An encoder body rides on a motor shaft in its own bearings, and something must keep it from turning while it follows about 0.05 mm of run-out and axial drift. The body offers a flat 28 mm land with two M2 threads, 12 mm either side of the axis; the motor offers two posts with M3 threads, 25.5 mm either side on the same line, their faces 4.2 mm in front of the land. A 9.5 mm shaft passes through the middle, the cavity is 61 mm across, the angle must be adjustable by 5° each way, and 10,000 are needed a year.

The part has to be stiff in twist but give along the shaft and in tilt, as a thin strip does. Its arms are 12 mm wide and 0.2 mm thick, so they are (12/0.2)² = 3600 times stiffer in their plane than across it. Run-out sideways to the arms meets that stiffness too and loads the encoder's bearings, which is to be tested.

I blank it from hard 301 spring strip and form the two feet in the same run. A 13 mm hole clears the shaft. At 20.5 mm from the axis each arm turns down to its foot, which makes up the step between land and posts. The inside bend radius is 1.2 mm, six times the thickness, because hard strip cracks in a sharp bend.

Each foot has a slot 3.2 mm wide that lets its M3 screw travel 2.25 mm either way. At 25.5 mm radius that is the 5° asked for.

The model, in CadQuery:

```python
"""Encoder flexure. z = 0 is the posts' faces; z runs toward the encoder, whose land is at z = 4.2."""

from math import radians, tan
import cadquery as cq

POST_R = 25.5
FLEXURE_T, FLEXURE_RISE, FLEXURE_BEND_R = 0.2, 4, 1.2
FLEXURE_W, FLEXURE_HOLE, FLEXURE_WEB, FOOT_W, FOOT_END = 20, 13, 20.5, 12, 29.6
FOOT_SLOT_W, FOOT_SLOT_ANGLE, FLEXURE_SCREW_R = 3.2, 10, 12
FAR = 55  # beyond the ends of the feet, which the plan then trims


def lean(length, angle):
    return length * tan(radians(angle))


FOOT_SCREWS = [(-POST_R, 0), (POST_R, 0)]
FLEXURE_SCREWS = [(-FLEXURE_SCREW_R, 0), (FLEXURE_SCREW_R, 0)]


def flexure_plan(end):
    """The flexure seen along the shaft, or its blank, with feet that reach to `end`."""
    quarter = [(end, FOOT_W / 2), (FLEXURE_SCREW_R, FOOT_W / 2), (FLEXURE_HOLE / 2, FLEXURE_W / 2)]
    half = quarter + [(-x, y) for x, y in quarter[::-1]]
    return (
        cq.Workplane("XY")
        .polyline(half + [(-x, -y) for x, y in half])
        .close()
        .extrude(FLEXURE_RISE + FLEXURE_T)
        .edges("|Z and (>Y or <Y)")
        .fillet(4)
        .edges("|Z")
        .filter(lambda e: abs(e.Center().y) < FOOT_W / 2 + 0.1)
        .fillet(2)
    )


inner, outer = FLEXURE_BEND_R, FLEXURE_BEND_R + FLEXURE_T
strip = (
    cq.Workplane("XZ")
    .moveTo(0, FLEXURE_RISE)
    .lineTo(FLEXURE_WEB - inner, FLEXURE_RISE)
    .tangentArcPoint((inner, -inner))
    .lineTo(FLEXURE_WEB, outer)
    .tangentArcPoint((outer, -outer))
    .lineTo(FAR, 0)
    .lineTo(FAR, FLEXURE_T)
    .lineTo(FLEXURE_WEB + FLEXURE_T + inner, FLEXURE_T)
    .tangentArcPoint((-inner, inner))
    .lineTo(FLEXURE_WEB + FLEXURE_T, FLEXURE_RISE + FLEXURE_T - outer)
    .tangentArcPoint((-outer, outer))
    .lineTo(0, FLEXURE_RISE + FLEXURE_T)
    .close()
    .extrude(FLEXURE_W, both=True)
    .mirror("YZ", union=True)
)

plan = (
    flexure_plan(FOOT_END)
    .faces(">Z")
    .workplane(origin=(0, 0, 0))
    .hole(FLEXURE_HOLE)
    .pushPoints(FLEXURE_SCREWS)
    .hole(2.2)
    # the slots let the encoder be turned 5 degrees each way
    .pushPoints(FOOT_SCREWS)
    .slot2D(lean(POST_R, FOOT_SLOT_ANGLE) + FOOT_SLOT_W, FOOT_SLOT_W, 90)
    .cutThruAll()
)

result = strip.intersect(plan)
```
